A worm reducer hangs under a cast gear case, and their bolt patterns don't match. Design the piece between them.

Datum is the vertical output shaft; x points to the motor, y to the rear.
- Reducer, below: centring rim 180 mm across and 2.5 mm high, four M12 threads on a 215 mm circle at 45°. Its body reaches 147 mm to the front and 187 mm to the rear.
- Case, above: a flat machined pad with four M12 threads at x ±62, y ±210, and a 124 mm opening for the shaft.
- A sheet baffle stands 240 mm to the front.

The reducer is bolted up on the bench, then the unit is raised and fixed from below. A gear coupling above takes up small errors of alignment. Reducer and motor weigh 120 kg; the torque reaction peaks at 960 N m. Quantity: 60 a year.

Two bolt patterns, both reached in turn, call for a flat plate. I cut it by laser from 15.88 mm S235.

- It is 220 x 464 mm with 20 mm corners. That puts the case screws at y ±210, outside the reducer's 187 mm, where a key reaches them from below. The front edge stays 8 mm off the baffle.
- The reducer's screws go in from above, and their heads must not touch the pad. They are countersunk; the seats are 6.7 mm deep and leave 9 mm of straight hole below.
- The centre hole is 180.5 mm, a loose fit on the rim. The coupling takes up that play and the screws' play, so no bored seat is needed.
- Torque puts 960/(4 x 0.219) = 1.1 kN sideways on each case screw, which the clamped joint holds by friction.

After the laser, only the reducer's four holes are drilled and countersunk.

CAD program (build123d, mm):

```python
"""Main adapter. The gear coupling takes up what its screws' play leaves out of line."""

from math import cos, radians, sin
from build123d import *

MAIN = dict(entry=(48, 125, -90), centre=130, width=170, half=147, reach=180, bore=45, pilot=180, circle=215, bolt=12, ratio=15,
            flange=300, spigot=230, holes=265, flange_bolt=12, shaft=38, shaft_l=80, body=260, length=410)
ADAPTER_T = 15.88
MAIN_ADAPTER = (110, 232)
MAIN_ADAPTER_SCREWS = [(x, y) for x in (-62, 62) for y in (-210, 210)]
THREAD = {3: (3.4, 5.5, 2.5, 5.5, 2, 0.5), 4: (4.5, 7, 3, 7, 2.8, 0.7), 5: (5.5, 8.5, 4, 8, 3.5, 0.8), 6: (6.6, 10, 5, 10, 4, 1),
          8: (9, 13, 6, 13, 5.3, 1.25), 10: (11, 16, 8, 16, 6.4, 1.5), 12: (13.5, 18, 10, 18, 7.5, 1.75), 16: (17.5, 24, 14, 24, 10, 2),
          20: (22, 30, 17, 30, 12.5, 2.5), 24: (26, 36, 19, 36, 15, 3)}
CUT = Mode.SUBTRACT
CENTRE = [(0, 0)]


def polar(r, angle):
    return r * cos(radians(angle)), r * sin(radians(angle))


def circle_of(r, count, first=0, about=(0, 0)):
    return [(about[0] + x, about[1] + y) for x, y in (polar(r, first + 360 * k / count) for k in range(count))]


def block(x0, x1, y0, y1, z0, z1, mode=Mode.ADD, r=0, plane=Plane.XY):
    """A rectangle with corners of radius r, extruded from z0 to z1 of the plane."""
    with BuildSketch(plane.offset(z0)) as sketch:
        with Locations(((x0 + x1) / 2, (y0 + y1) / 2)):
            RectangleRounded(x1 - x0, y1 - y0, r) if r else Rectangle(x1 - x0, y1 - y0)
    extrude(sketch.sketch, z1 - z0, dir=plane.z_dir, mode=mode)


def boss(d, z0, z1, at=CENTRE, plane=Plane.XY, bore=0, mode=Mode.ADD):
    with BuildSketch(plane.offset(z0)) as sketch:
        with Locations(*at):
            Circle(d / 2)
            if bore:
                Circle(bore / 2, mode=CUT)
    extrude(sketch.sketch, z1 - z0, dir=plane.z_dir, mode=mode)


def drill(d, z0, z1, at=CENTRE, plane=Plane.XY):
    boss(d, z0, z1, at, plane, mode=CUT)


def clear(m, z0, z1, at=CENTRE, plane=Plane.XY, seat=None):
    """Clearance holes for screws of size m; counterbored from the level seat to z1."""
    drill(THREAD[m][0], z0, z1, at, plane)
    if seat is not None:
        drill(THREAD[m][1] + 2, seat, z1, at, plane)


def countersunk(m, z, at):
    """Through holes for ISO 10642 screws, from the top face z."""
    for p in at:
        with Locations((*p, z)):
            add(Solid.revolve(outline([(0, 0), (1.12 * m, 0), (0, -1.12 * m)], Plane.XZ).face(), 360, Axis.Z), mode=CUT)
    clear(m, 0, z, at)


def outline(points, plane=Plane.XY):
    """A closed sketch; a third number rounds that corner."""
    with BuildSketch(plane) as sketch:
        Polygon(*[p[:2] for p in points], align=None)
        for p in points:
            if len(p) == 3:
                fillet(sketch.vertices().sort_by_distance((p[0], p[1], 0))[0], p[2])
    return sketch.sketch


def reducer_bolts(unit, about=(0, 0)):
    return circle_of(unit["circle"] / 2, 4, 45, about)


x, y = MAIN_ADAPTER
with BuildPart() as part:
    block(-x, x, -y, y, 0, ADAPTER_T, r=20)
    drill(MAIN["pilot"] + 0.5, 0, ADAPTER_T)
    countersunk(MAIN["bolt"], ADAPTER_T, reducer_bolts(MAIN))
    clear(12, 0, ADAPTER_T, MAIN_ADAPTER_SCREWS)

result = part.part
```
